Along the front of a small robot, a removable deck needs a support that joins it to two 12 mm square posts and also carries two hanging sensor posts. Take as datum the robot's centre line, at the posts' front faces and the deck's underside: the posts have M3 threads 83 mm to each side and 7 mm down; M3 deck screws come from above 105 mm to each side and 6.8 mm forward; the sensor posts, hexagons 6 mm across flats, hang from M3 screws 53 mm to each side on the same line, with clearance for their heads in the deck. Members must be able to refit the deck without reaching beneath it, a deck screw may pull with 22 N when the robot is lifted, the deck's edge is 15.7 mm forward and 127 mm to each side, and one is needed a year.

The part needs one face against the posts and another under the deck, which is what an angle section offers. It is sawn from 12 × 12 × 1.5 mm aluminium 6061-T6 and drilled in a jig. At 254 mm it supports the deck over its full width.

The deck screws lie 22 mm outside the posts. A pull of 22 N there bends the rail by 484 N mm; at the post's hole the section modulus is about 41 mm³, so the stress is 12 MPa. The level leg bends too: 22 × 5.3 = 117 N mm, over about 15 mm of its length, gives 21 MPa, which is still low for this alloy.

Nobody can hold a nut under the deck, so the two outer holes are 4.2 mm, for M3 clinch nuts pressed in from below. On the 6.8 mm line, a nut's 6.3 mm body clears the upright leg by 2.1 mm, and the hexagon posts clear it by at least 1.8 mm. The other four holes are 3.4 mm, for M3 with some adjustment.

The model, in CadQuery:

```python
"""Front rail, drawn upside down: from the datum, +y is forward and +z is down."""

import cadquery as cq

SIDES = (-1, 1)  # right, left
ANGLE = 12
ANGLE_T = 1.5
FREE_M3 = 3.4
CLINCH = (4.2, 6.3, 1.5)  # M3: shank, body, height
BOX_W = 178
DECK_Z = 136
POST = 12
POST_X = BOX_W / 2 - POST / 2
RAIL_SCREW_Z = 129
FRONT_RAIL_L = 254
RAIL_HOLE = 6.8
THUMB_X = 105
RECEIVER_X = 53


def rail_holes():
    """(x, distance from the heel, diameter) in a rail's level leg and in its upright leg."""
    both = lambda x, off, d: [(s * x, off, d) for s in SIDES]
    thumbs, posts = both(THUMB_X, RAIL_HOLE, CLINCH[0]), both(POST_X, DECK_Z - RAIL_SCREW_Z, FREE_M3)
    return thumbs + both(RECEIVER_X, RAIL_HOLE, FREE_M3), posts


def angle_rail(length, level, upright, size=ANGLE):
    """An aluminium angle along x, with its heel on the axis, the level leg along +y and the upright one along +z."""
    rail = (
        cq.Workplane("YZ")
        .polyline([(0, 0), (size, 0), (size, ANGLE_T), (ANGLE_T, ANGLE_T), (ANGLE_T, size), (0, size)])
        .close()
        .extrude(length / 2, both=True)
    )
    for plane, some in (("XY", level), ("XZ", upright)):
        for x, off, d in some:
            rail = rail.cut(cq.Workplane(plane).center(x, off).circle(d / 2).extrude(size, both=True))
    return rail


result = angle_rail(FRONT_RAIL_L, *rail_holes())
```
